This is the front half of the round cover over a delivery robot's wheels and battery. Datum: robot axis at the floor, front −y. 1,000 a year; it meets shoes, trolleys and wet mops.

- Chassis plate: radius 242, underside z 94; M4 threads at (±42, −227), (±196, −121). A driver reaches the deck's threads from below through 12 mm holes at (±124, −189), and through the wheel openings at (±217, −72).
- Deck: radius 238, underside z 239; M4 threads at (±124, −189), (±217, −72).
- Rims of both plates: notched 26 mm wide at each of these threads, from 6 mm in front of it outward, so that the cover's tabs can thicken there.
- Rear half: meets it at y 0.
- Tray above: underside z 286, radius 245.
- Battery hatch: 174 mm wide, z 104 to 285, 12 mm lower corners. It needs backing at its sides, and hooks behind the edge below.
- Bumper: ribbon switch 14 × 2 mm at z 43 to 57, with a plug 7 mm deep in front. A metal band over it hooks round both ends of the cover.

Stay inside radius 280. The cover must come off without disturbing the decks.

A half shell with inward tabs, ledges and a groove is too detailed for a formed sheet. At this volume it is moulded in ABS, with a 3 mm wall.

The outside radius is 250 mm, which clears the chassis by 5 mm. Above z 242 it tapers to the tray's 245.

Eight tabs reach under the two plates, so screws from below free the cover and the plates stay put. Their holes run across the mould's opening direction; they are drilled afterwards in a jig, which saves slides.

The hatch opening leaves 0.8 mm round the hatch and runs out at the top edge. Ledges at each side back the hatch.

The bumper's groove is 1 mm deep, with a 9 mm hole for the plug. The ends are notched for the band's hooks.

A 7 mm rib at z 150 stiffens the wall. Short tongues at the same height reach behind the other half and keep the seam flush.

The model, in build123d:

```python
"""Front drum."""

import functools
import math
from build123d import *

WALL = 3  # of the large covers
SEAM = 0.8  # between fixed covers
THIN_COVE = 1.2
RIB_H, RIB_TIP, RIB_TAPER, TONGUE_L, TONGUE_PLAY = 7, 1.2, 2.5, 7, 0.4  # ribs inside the covers, and the tongues that back a neighbour
DRUM_R, DRUM_TOP_R = 250, 245
SKIRT_Z, SKIRT_TUCK, CREASE_Z, DRUM_Z = 34, 2, 242, 286
BUMPER_Z = 43
BUMPER_H = 14
HOOK_NOTCH = 2.8
GROOVE_R = 249
DRUM_RIB_Z = (150, 176)  # front half, rear half
HATCH_W = 174
HATCH_Z = 104
HATCH_R = 12
HATCH_SEAT_Y = -221
HATCH_LEDGE = 6
HATCH_LEDGE_Z = (120, 200)
SLOT_Z = 292
CHASSIS_Z = 94
CHASSIS_T = 10
PILLAR_L = 135
CHASSIS_TOP = CHASSIS_Z + CHASSIS_T
MID_Z = CHASSIS_TOP + PILLAR_L


def both(*points):
    """Each point on the left, then on the right."""
    return [(side * x, *rest) for x, *rest in points for side in (-1, 1)]


DRUM_TOP_TABS, DRUM_LOW_TABS = both((124, 189), (217, 72)), both((42, 227), (196, 121))
TAB_W, TAB_LAND = 18, 6
CUT, COMMON = Mode.SUBTRACT, Mode.INTERSECT
UP = (0, 0, 1)
RIGHT = (1, 0, 0)
FRONT = (0, -1, 0)
BACK = (0, 1, 0)
FAR = 300  # beyond any cover


def tan(degrees):
    return math.tan(math.radians(degrees))


def boss(at, way, d, length, draft=0.0, mode=Mode.ADD):
    """A round boss that starts with diameter d, and widens by its draft."""
    plane = Plane(at, z_dir=way)
    add(Solid.make_cone(d / 2, d / 2 + length * tan(draft), length, plane) if draft else Solid.make_cylinder(d / 2, length, plane), mode=mode)


def hole(at, way, d, depth, draft=0.0):
    boss(at, way, d, depth, draft, CUT)


def web(at, way, across, width, length, spread=0):
    """A rib that thickens by its draft along the way, and spreads by an angle at each edge."""
    plane = Plane(at, x_dir=across, z_dir=way)
    add(Solid.make_loft([Wire.make_rect(width + 2 * far * tan(spread), RIB_TIP + 2 * far * tan(0.6), plane.offset(far)) for far in (0, length)], ruled=True))


def outline(corners, grow=0.0):
    """A face from corners (u, v) or (u, v, radius)."""
    with BuildSketch() as sketch:
        Polygon(*[c[:2] for c in corners], align=None)
        for u, v, radius in (c for c in corners if len(c) == 3):
            fillet(sketch.vertices().sort_by_distance((u, v, 0))[0], radius)
        if grow:
            offset(amount=grow)
    face = sketch.sketch.face()
    return face if face.normal_at().Z > 0 else -face


def symmetric(half):
    return [*half, *[(-u, *rest) for u, *rest in reversed(half)]]


def prism(face, plane, start, end):
    """A tool body: the face drawn on the plane, between two distances along its normal."""
    return Solid.extrude(plane.offset(start) * face, plane.z_dir * (end - start))


def turned(corners):
    """A body of revolution about Z, from corners (r, z) or (r, z, radius)."""
    with BuildPart() as part:
        revolve(Plane.XZ * outline(corners), Axis.Z)
    return part.part


def frustum(w, h, r, plane, length, draft):
    """A rounded rectangle on the plane that narrows by its draft along the normal."""
    less = length * tan(draft)
    with BuildPart() as part:
        with BuildSketch(plane):
            RectangleRounded(w, h, r)
        with BuildSketch(plane.offset(length)):
            RectangleRounded(w - 2 * less, h - 2 * less, r - less)
        loft(ruled=True)
    return part.part


def rib_section(z):
    """A level rib, as points (z, depth under the skin)."""
    tip, deep = RIB_TIP / 2, WALL + RIB_H
    root = tip + deep * tan(RIB_TAPER)
    return [(z - root, 0), (z - tip, deep), (z + tip, deep), (z + root, 0)]


@functools.cache
def drum_body(inset=0.0):
    """The drum, tucked in at the skirt and tapered above its crease."""
    r, top = DRUM_R - inset, DRUM_TOP_R - inset
    wall = [(r - SKIRT_TUCK, SKIRT_Z), (r, BUMPER_Z - 2), (r, CREASE_Z), (top, DRUM_Z)]
    if inset:
        wall = [(r - SKIRT_TUCK, SKIRT_Z - 5), *wall, (top, DRUM_Z + 5)]
    return turned([(0, wall[0][1]), *wall, (0, wall[-1][1])])


def hatch_prism(grow=0.0):
    return prism(outline(symmetric([(HATCH_W / 2, HATCH_Z, HATCH_R), (HATCH_W / 2, SLOT_Z + 5)]), grow), Plane.XZ, 0, FAR)


DRUM_TABS = [(DRUM_TOP_TABS, MID_Z), (DRUM_LOW_TABS, CHASSIS_Z)]


def drum_half(rib_z):
    """The front half of the drum, with the bumper's groove and the tabs that lie under the frame's plates: each half comes off by screws from below."""
    with BuildPart() as part:
        for tabs, z in DRUM_TABS:
            for x, y in tabs:
                root = Plane((x, -DRUM_R, z - WALL / 2), x_dir=RIGHT, z_dir=BACK)
                more = (DRUM_R - y - TAB_LAND) * tan(0.6)
                add(frustum(TAB_W + 2 * more, WALL + 2 * more, 0.5 + more, root, DRUM_R - y + 8, 0.6))
        add(drum_body(WALL / 2), mode=COMMON)
        add(drum_body() - drum_body(WALL))
        fillet(part.edges(Select.NEW), THIN_COVE)
        add(turned([(DRUM_R - depth, z) for z, depth in rib_section(rib_z)]) & drum_body(WALL / 2))
        add(turned([(GROOVE_R, BUMPER_Z - 0.2), (FAR, BUMPER_Z - 5), (FAR, BUMPER_Z + BUMPER_H + 5), (GROOVE_R, BUMPER_Z + BUMPER_H + 0.2)]), mode=CUT)
        hole((0, -DRUM_R, BUMPER_Z + BUMPER_H / 2), BACK, 9, WALL + 1)
        split(bisect_by=Plane.XZ.offset(SEAM / 2))
        add(frustum(2 * FAR, BUMPER_H + 1.6, 0.5, Plane((0, 0, BUMPER_Z + BUMPER_H / 2), x_dir=RIGHT, z_dir=FRONT), HOOK_NOTCH, 3), mode=CUT)
        for at in both((DRUM_R - WALL - TONGUE_PLAY - 2.5, TONGUE_L, rib_z)):
            web(at, FRONT, RIGHT, 4.8, TONGUE_L + 3, 0.6)
    return part.part


def drum_holes():
    """Drilled after moulding."""
    return [((x, -y, z - WALL), UP) for tabs, z in DRUM_TABS for x, y in tabs]


def hatch_ledges(grow=0.0):
    """They back the hatch at each side."""
    w, h = 2 * HATCH_LEDGE - 3 + 2 * grow, HATCH_LEDGE_Z[1] - HATCH_LEDGE_Z[0] + 2 * grow
    return [frustum(w, h, 2 + grow, Plane(at, x_dir=RIGHT, z_dir=FRONT), 20, -3) for at in both((HATCH_W / 2 - 1, HATCH_SEAT_Y, sum(HATCH_LEDGE_Z) / 2))]


drilled = True

with BuildPart() as part:
    add(drum_half(DRUM_RIB_Z[0]))
    add(hatch_prism(SEAM), mode=CUT)
    for ledge in hatch_ledges():
        add((ledge & drum_body(WALL / 2)) - drum_body(2 * WALL - 0.5) - (hatch_prism(SEAM) - drum_body(WALL + 0.2)))
    for at, way in drum_holes() if drilled else []:
        hole(at, way, 5, WALL)

result = part.part
```
